Needed: 400 stationary bases a year for a welding robot. Each carries the turning arm and shelters its wiring. Datum: axis 1 at the mounting face; x forward, mm.

- Mounting: M16 at (−175, ±232), (−125, ±232), (268, ±17); 25 mm guide sleeves rise 6 into the first pair.
- Reducer, seated at z 140: flange 372, spigot 320 reaching 62 down, sixteen M12 on a 346 circle.
- Connector box on the rear face, x −290: joint 404 × 136 centred at z 112, M5 at y ±192, z 70 and 154.
- Earth, also on the rear face: an M8 screw outside the box at y 200, z 24, and an M5 screw inside it at y 187, z 112.
- Underside: a 474 cover plate, sixteen M5 on a 460 circle, nothing below the mounting face.
- A 17 mm drain pipe leaves the front at z 95, through a sealing grommet in a 23 mm hole.
- A 40 mm pin circles at radius 214, its end at z 138. Stop it at the rear against 37 kN.
- Overturning moment: 10 kNm. IP67.

The shape combines a round reducer seat, a wiring room and a square connector joint, so it is sand cast in iron on one core. The core leaves through the open bottom, 444 mm wide. The round wall is just under 8 mm thick.

A thick deck under the reducer gives its M12 screws 22 mm of thread. The mounting feet are 22 mm thick. Under 10 kNm the two front bolts share 10,000 / 0.418 = 24 kN, and a buttress leads this up to the deck.

The rear rises to 184 mm as a hood, because the connector joint reaches 180 mm. Its front is cut back round the pin's path. There a lug stands up to 162 mm, widening toward its root over solid metal. Even with 37 kN at its top, bending stays near 35 MPa.

Reducer seat, rear joint and underside are milled. The cover plate lies in a 6 mm recess, clear of the mounting face.

CAD program (FreeCAD, mm):

```python
"""Base."""

from math import cos, radians, sin, tan

import FreeCAD as App
import Part
from FreeCAD import Vector

DRAFT, STOCK, LEAD_IN, TOOLING_D = 1.5, 3, 0.5, 6.5
DRILL_POINT, HSS_POINT = 140, 118  # carbide drills, and the large ones
PITCH = {3: 0.5, 4: 0.7, 5: 0.8, 6: 1, 8: 1.25, 10: 1.5, 12: 1.75, 16: 2, 20: 2.5}
CLEAR = {3: 3.4, 4: 4.5, 5: 5.5, 6: 6.6, 8: 9, 10: 11, 12: 13.5, 16: 17.5, 20: 22}
BASE_R, BASE_TOP_R, BASE_H, BASE_SEAT_Z, BASE_WALL = 246, 217, 134, 140, 8
BASE_FRONT, BASE_HALF, BASE_REAR, BASE_BOX_HALF, BASE_HOOD_Z = 300, 256, -290, 212, 184
LUG_Z = 22
BASE_TOOLING_XY = [(x, y) for x in (140, -140) for y in (140, -140)]  # holes for the fixture
STOP_BLOCK_R, STOP_BLOCK_SPREAD = 199, 7  # seats and threads for blocks that shorten axis 1's range
BASE_MARK_BOSS = (20, 40, 6)  # inside, under the gauge hole, from the reducer's ring to the wall
BASE_LUG_X, BASE_LUG_HALF, BASE_LUG_Z, STOP_TRACK_R = -194, (20, 32), 162, 246  # the lug's halves at its top and its root
SIDE_FOOT_X, GUSSET_T = (-208, -92), 12
DRAIN_X = 213.5
DRAIN_Z = 95
DRAIN_HOLE_D = 23
BASE_BOLT_XY = [(-175, 232), (-175, -232), (-125, 232), (-125, -232), (268, 17), (268, -17)]  # the first two have guide sleeves
SLEEVE_D, SLEEVE_IN = 25, 6
BASE_MOUTH_D = 444
BUTTRESS_X = 200
BOTTOM_D = 474
BOTTOM_Z = 6
EARTH_YZ, BONDING_YZ = (200, 24), (187, 112)
PANEL_Z = 112
FLANGE_D, SPIGOT_D, CASE_R, CASE_SCREW, CASE_COUNT = 372, 320, 173, 12, 16  # axis 1's reducer


def polar(r, angle):
    return Vector(r * cos(radians(angle)), r * sin(radians(angle)), 0)


def up(z, x=0, y=0):
    return App.Placement(Vector(x, y, z), App.Rotation())


def down(z, x=0, y=0):
    return App.Placement(Vector(x, y, z), App.Rotation(Vector(1, 0, 0), 180))


def front(x, y=0, z=0):
    return App.Placement(Vector(x, y, z), App.Rotation(Vector(0, 1, 0), Vector(0, 0, 1), Vector(1, 0, 0), "ZXY"))


def rear(x, y=0, z=0):
    return App.Placement(Vector(x, y, z), App.Rotation(Vector(0, -1, 0), Vector(0, 0, 1), Vector(-1, 0, 0), "ZXY"))


def spots(face, points):
    return [face * App.Placement(Vector(*point), App.Rotation()) for point in points]


def ring(face, r, angles):
    return spots(face, [polar(r, angle) for angle in angles])


def evenly(count):
    return [(k + 0.5) * 360 / count for k in range(count)]


def corners(x, y):
    return [(x, y), (-x, y), (-x, -y), (x, -y)]


REDUCER_SEAT = up(BASE_SEAT_Z)
BASE_COVER_SEAT = rear(BASE_REAR, 0, PANEL_Z)
BASE_COVER_XY, BOTTOM_XY = corners(192, 42), [polar(230, a) for a in evenly(16)]


def rounded_outline(*points, z=0):
    """A polygon of (x, y) or (x, y, corner radius)."""
    turns = []
    for k, (x, y, *radius) in enumerate(points):
        corner = Vector(x, y, z)
        if not radius:
            turns.append((corner, None, corner))
            continue
        r = radius[0]
        back = (Vector(*points[k - 1][:2], z) - corner).normalize()
        ahead = (Vector(*points[(k + 1) % len(points)][:2], z) - corner).normalize()
        half = back.getAngle(ahead) / 2
        middle = corner + (back + ahead).normalize() * (r / sin(half) - r)
        turns.append((corner + back * (r / tan(half)), middle, corner + ahead * (r / tan(half))))
    edges = []
    for (_, _, leave), (start, middle, end) in zip(turns, turns[1:] + turns[:1]):
        edges.append(Part.LineSegment(leave, start).toShape())
        if middle is not None:
            edges.append(Part.Arc(start, middle, end).toShape())
    return Part.Wire(edges)


def oblong(x0, x1, y0, y1, r, z=0):
    return rounded_outline((x0, y0, r), (x1, y0, r), (x1, y1, r), (x0, y1, r), z=z)


def centred(width, height, r, x=0, y=0, z=0):
    return oblong(x - width / 2, x + width / 2, y - height / 2, y + height / 2, r, z)


def kidney(r, angle, sweep, width):
    a0, a1 = angle - sweep / 2, angle + sweep / 2
    inner, outer = r - width / 2, r + width / 2
    return Part.Wire([
        Part.Arc(polar(outer, a0), polar(outer, angle), polar(outer, a1)).toShape(),
        Part.Arc(polar(outer, a1), polar(r, a1) + polar(width / 2, a1 + 90), polar(inner, a1)).toShape(),
        Part.Arc(polar(inner, a1), polar(inner, angle), polar(inner, a0)).toShape(),
        Part.Arc(polar(inner, a0), polar(r, a0) + polar(width / 2, a0 - 90), polar(outer, a0)).toShape(),
    ])


def prism(outline, height):
    return Part.Face(outline).extrude(Vector(0, 0, height))


def spun(*points):
    """A solid of revolution about Z, from (r, z) or (r, z, corner radius)."""
    profile = Part.Face(rounded_outline(*points))
    profile.rotate(Vector(0, 0, 0), Vector(1, 0, 0), 90)
    return profile.revolve(Vector(0, 0, 0), Vector(0, 0, 1), 360)


def drafted(outline, place, height, r=0, draft=DRAFT):
    """An oblong (x0, x1, y0, y1, corner radius) raised from place with draft, its far edge rounded."""
    x0, x1, y0, y1, corner = outline
    inset = height * tan(radians(draft))
    far = oblong(x0 + inset, x1 - inset, y0 + inset, y1 - inset, corner - inset, height)
    lump = Part.makeLoft([oblong(*outline), far], True, True)
    if r:
        lump = lump.makeFillet(r, [e for e in lump.Edges if e.CenterOfMass.z > height - 0.01])
    return lump.transformed(place.toMatrix())


def blend(part, lump, r):
    """Adds a lump to a casting, with a fillet where they meet."""
    old_edges = Part.makeCompound(part.Edges + lump.Edges)
    joined = part.fuse(lump).removeSplitter()
    meeting = []
    for edge in joined.Edges:
        middle = edge.valueAt((edge.FirstParameter + edge.LastParameter) / 2)
        if Part.Vertex(middle).distToShape(old_edges)[0] > 0.001:
            meeting.append(edge)
    return joined.makeFillet(r, meeting)


def point_length(d):
    return d / 2 / tan(radians((DRILL_POINT if d < 24 else HSS_POINT) / 2))


def sink(places, *wall):
    """Round holes with this (r, z) wall."""
    hole = spun((0, wall[0][1]), *wall)
    return [hole.transformed(place.toMatrix()) for place in places]


def face_off(place, width, height, stock=8):
    """A flat face, over a rectangle."""
    return Part.makeBox(width, height, stock, Vector(-width / 2, -height / 2, 0)).transformed(place.toMatrix())


def seat(places, d, stock=STOCK + 1):
    """A round flat seat: a spot face, or a counterbore if the stock is deep."""
    return sink(places, (d / 2, stock), (d / 2, 0), (0, 0))


def bore(places, d, depth):
    """A flat-bottomed bore with a lead-in."""
    return sink(places, (d / 2 + LEAD_IN, 0), (d / 2, -LEAD_IN), (d / 2, -depth), (0, -depth))


def drilled(places, d, depth, finished_d=0, finished_depth=0):
    mouth = [(finished_d / 2, 0), (finished_d / 2, -finished_depth)] if finished_d else []
    return sink(places, *mouth, (d / 2, -finished_depth), (d / 2, -depth), (0, -depth - point_length(d)))


def reamed(places, d, depth):
    return drilled(places, d - 0.15, depth + 0.6, d, depth + 0.5)


def zero_mark(place):
    """One of two gauge holes that line up across a joint at its zero, where the turn counter is set"""
    return reamed([place], 4, 6)


def tapped(places, d, depth, fine=0):
    pitch = fine or PITCH[d]
    return drilled(places, d - pitch, depth + 2 * pitch, d, depth)


def base_skin():
    floor = up(-STOCK)
    skin = spun((0, -STOCK), (BASE_R, -STOCK), (BASE_TOP_R, BASE_H, 14), (0, BASE_H))
    skin = skin.rotated(Vector(0, 0, 0), Vector(0, 0, 1), 180)
    skin = blend(skin, drafted((BASE_REAR - STOCK, 0, -BASE_BOX_HALF, BASE_BOX_HALF, 16), floor, BASE_H - 14, 10), 10)
    skin = blend(skin, drafted((BASE_REAR - 2 * STOCK, -220, -BASE_BOX_HALF - 4, BASE_BOX_HALF + 4, 14), floor, BASE_HOOD_Z + STOCK, 5, 1.2), 6)
    buttress = Part.makeLoft([
        oblong(150, BASE_FRONT, -54, 54, 10, -STOCK),
        oblong(150, BASE_FRONT - 2, -53, 53, 10, 26),
        oblong(150, 244, -47, 47, 10, BASE_H - 4),
    ], True, True)
    skin = blend(skin, buttress, 10)
    skin = skin.cut(drafted((212, 330, -38, 38, 14), down(BASE_H + 6), BASE_H + 6 - LUG_Z - STOCK, 6, 2))
    skin = blend(skin, drafted((*SIDE_FOOT_X, -BASE_HALF, BASE_HALF, 6), floor, LUG_Z + 2 * STOCK, 3), 5)
    for x in (SIDE_FOOT_X[0] + 9, SIDE_FOOT_X[1] - 9):
        skin = skin.fuse(Part.makeLoft([
            centred(GUSSET_T, 2 * BASE_HALF - 8, 4, x, z=LUG_Z),
            centred(GUSSET_T - 4, 2 * BASE_BOX_HALF - 2, 3, x, z=BASE_H - 26),
        ], True, True))
    skin = skin.fuse(drafted((BASE_FRONT - 20, BASE_FRONT + 4, -36, 36, 4), floor, 12, 2))
    skin = skin.fuse(Part.makeLoft([
        oblong(-280, x, -BASE_BOX_HALF - y, BASE_BOX_HALF + y, 8, z)
        for z, x, y in ((-STOCK, -193, 3), (BASE_H - 30, -196, 0.5), (BASE_HOOD_Z - 4, -225, -1.5))
    ], True, True))  # the hood's slope
    track_top_r = STOP_TRACK_R + BASE_HOOD_Z * tan(radians(DRAFT))
    skin = skin.cut(Part.makeCone(STOP_TRACK_R, track_top_r, BASE_HOOD_Z, Vector(0, 0, BASE_H)))
    skin = skin.fuse(Part.makeLoft([
        oblong(-STOP_TRACK_R - 14, x, -half, half, 4, z)
        for z, x, half in zip((BASE_LUG_Z, BASE_H - 8), (BASE_LUG_X - 1, BASE_LUG_X), BASE_LUG_HALF)
    ], True, True))
    ring_r, ring_h = FLANGE_D / 2 + 4, BASE_SEAT_Z + STOCK - BASE_H + 2
    return skin.fuse(Part.makeCone(ring_r, ring_r - ring_h * tan(radians(10)), ring_h, Vector(0, 0, BASE_H - 2)))


def base_room():
    deck_z, inner_r = BASE_SEAT_Z - 32, BASE_R - BASE_WALL
    throat_r = SPIGOT_D / 2 - STOCK
    room = spun((0, -STOCK), (BASE_MOUTH_D / 2, -STOCK), (BASE_MOUTH_D / 2, 14), (inner_r - 5, 22),
                (BASE_TOP_R - BASE_WALL + 2, BASE_H - BASE_WALL, 6), (192, BASE_H - BASE_WALL),
                (188, deck_z, 4), (throat_r, deck_z), (throat_r, BASE_SEAT_Z + STOCK), (0, BASE_SEAT_Z + STOCK))
    room = room.cut(drafted((BUTTRESS_X, BASE_FRONT, -52, 52, 14), up(-10), BASE_H + 10))
    room = room.fuse(prism(oblong(BASE_REAR + 16, -120, -BASE_BOX_HALF + 14, BASE_BOX_HALF - 14, 10, 14), BASE_H - 42))
    hood = prism(oblong(-180, 180, -54, 56, 12, 12), -66).transformed(BASE_COVER_SEAT.toMatrix())
    hood = hood.cut(Part.makeCylinder(STOP_TRACK_R + BASE_WALL + 2, BASE_H, Vector(0, 0, BASE_H - 2 * BASE_WALL)))
    room = room.fuse(hood).removeSplitter()
    room = room.cut(prism(oblong(-STOP_TRACK_R - 14, -184, -48, 48, 10, deck_z - 4), BASE_H))  # solid metal under the lug
    room = room.cut([Part.makeCylinder(7, 13, Vector(xy.x, xy.y, 8)) for xy in BOTTOM_XY])
    room = room.cut([
        prism(kidney(STOP_BLOCK_R + 2, a, 2 * STOP_BLOCK_SPREAD, 36), 29).translated(Vector(0, 0, deck_z - 5))
        for a in evenly(4)
    ])
    width, length, depth = BASE_MARK_BOSS
    boss = (-width / 2, width / 2, -length / 2, length / 2, 4)
    return room.cut(drafted(boss, down(BASE_H, 0, STOP_BLOCK_R), BASE_WALL + depth, 2))  # keeps the gauge hole blind


bolts = spots(up(LUG_Z), BASE_BOLT_XY)
blocks = [a + side * STOP_BLOCK_SPREAD for a in evenly(4) for side in (-1, 1)]

base = base_skin().cut(base_room())
base = base.cut(face_off(down(0), 612, 520, STOCK))
base = base.cut(seat([down(BOTTOM_Z)], BOTTOM_D + 2, BOTTOM_Z + 0.5))
base = base.cut(tapped(spots(down(BOTTOM_Z), BOTTOM_XY), 5, 9))
base = base.cut(reamed([down(0, *xy) for xy in BASE_BOLT_XY[:2]], SLEEVE_D, SLEEVE_IN))
base = base.cut(seat([REDUCER_SEAT], FLANGE_D + 12, STOCK))
base = base.cut(bore([REDUCER_SEAT], SPIGOT_D, 34))
base = base.cut(tapped(ring(REDUCER_SEAT, CASE_R, evenly(CASE_COUNT)), CASE_SCREW, 22))
base = base.cut(seat(bolts, 32, 8))
base = base.cut(drilled(spots(up(BASE_H), BASE_TOOLING_XY), TOOLING_D, 33))
base = base.cut(tapped(spots(up(BASE_H), BASE_TOOLING_XY), 8, 12, fine=1))  # taper plugs close the fixture's holes
base = base.cut(seat(ring(up(BASE_H - 5), STOP_BLOCK_R + 10, blocks), 36, 6))
base = base.cut(tapped(ring(up(BASE_H - 5), STOP_BLOCK_R, blocks), 10, 14))
base = base.cut(drilled([front(DRAIN_X + 1, 0, DRAIN_Z)], DRAIN_HOLE_D, 14))
base = base.cut(zero_mark(up(BASE_H, 0, STOP_BLOCK_R)))
base = base.cut(drilled(bolts, CLEAR[16], LUG_Z + 1))
base = base.cut(face_off(rear(BASE_REAR, 0, BASE_HOOD_Z / 2), 440, BASE_HOOD_Z + 8, 2 * STOCK))
base = base.cut(tapped(spots(BASE_COVER_SEAT, BASE_COVER_XY) + [rear(BASE_REAR, *BONDING_YZ)], 5, 11))
base = base.cut(tapped([rear(BASE_REAR, *EARTH_YZ)], 8, 13))

result = base
Part.show(result)
```
